Job: the right-hand long board at the lower level of a serving trolley. It holds the shelf's edge, stops things sliding off and rests on the front axle.

Take x from the middle of the length, y from the plane of the leg dowels (+y inward), and z = 0 at 10 mm above the shelf's surface.

- Leg faces: x = ±334, with 8 x 35 mm dowels half proud at z = -8 and -26.
- Shelf: a tongue 5 mm thick, underside at z = -15, reaching out to y = 6.5; the shelf's thicker part stops at y = 11.5.
- Axle: a 12 mm wide flat at z = -34, centred on x = 305, in the top of a beam of the same height. Two 4 mm screws come up from the beam at x = 305 and 285, y = 0, and stand 20 mm proud.

The shelf puts 40 N along it; the axle pushes up with 100 N. Total sag of shelf and rail must stay below 2 mm. Indoor use, 500 a year.

The axle's flat and the shelf's level fix the underside and the groove. I run the top up to z = 0, which leaves a 10 mm lip round the shelf and makes the rail 34 mm deep. Oak 22 mm thick then sags 5 x 40 x 668³/(384 x 11,000 x 72,000) = 0.2 mm, a small part of the allowance. The axle presses on it with about 100/248 = 0.4 MPa.

The rail is sawn, routed and bored. Its groove is 5.2 mm high and only 5 mm deep, because the upper dowel lies level with it; 2 mm of wood stays between them. The screws' 2.8 mm pilots are 21 mm deep and stay 9 mm from the end of the dowel holes. Both top edges have a 5 mm radius for hands and cloths.

The part in FreeCAD (millimetres):

```python
"""Right rail."""

import FreeCAD as App
import Part
from FreeCAD import Vector

LEG_X = 355
LEG = 42
BOARD = 22
LONG = 2 * LEG_X - LEG
RAIL_H = 34
RAIL_EDGE = 5
PANEL_GLUE = 0.2
GROOVE_DEPTH = 5
TONGUE = 5
GROOVE_W = TONGUE + PANEL_GLUE
SHELF_DROP = 15  # underside of the shelf's tongue below the rail's top
DOWEL_D = 8
DOWEL_L = 35
GLUE_ROOM = 1  # under the end of a dowel or tenon, so that it doesn't hold its joint open
DOWEL_HOLE = DOWEL_L / 2 + GLUE_ROOM
RAIL_DOWELS = (-8, -26)
SCREW_PILOT = 2.8
BEAM_SCREW_L = 45
AXLE_X = -305
BEAM_H = 25
BEAM_SCREWS = (0, 20)


def end_holes(length, heights):
    return [
        Part.makeCylinder(
            DOWEL_D / 2, DOWEL_HOLE, Vector(end * length / 2, 0, z), Vector(-end, 0, 0)
        )
        for end in (-1, 1)
        for z in heights
    ]


def panel_groove(length, drop):
    return Part.makeBox(
        length,
        2 * GROOVE_DEPTH,
        GROOVE_W,
        Vector(-length / 2, BOARD / 2 - GROOVE_DEPTH, -drop),
    )


def beam_pilots(beam):
    """beam is the end (-1 or 1) near which the axle beam is screwed on."""
    return [
        Part.makeCylinder(
            SCREW_PILOT / 2,
            BEAM_SCREW_L - BEAM_H + 1,
            Vector(-beam * (AXLE_X + x), 0, -RAIL_H),
        )
        for x in BEAM_SCREWS
    ]


length = LONG
beam = 1

rail = Part.makeBox(length, BOARD, RAIL_H, Vector(-length / 2, -BOARD / 2, -RAIL_H))
top_edges = [
    e for e in rail.Edges if e.BoundBox.ZMin > -0.01 and e.BoundBox.XLength > 1
]
rail = rail.makeFillet(RAIL_EDGE, top_edges)

result = rail.cut(
    [panel_groove(length, SHELF_DROP)]
    + end_holes(length, RAIL_DOWELS)
    + beam_pilots(beam)
)
Part.show(result)
```
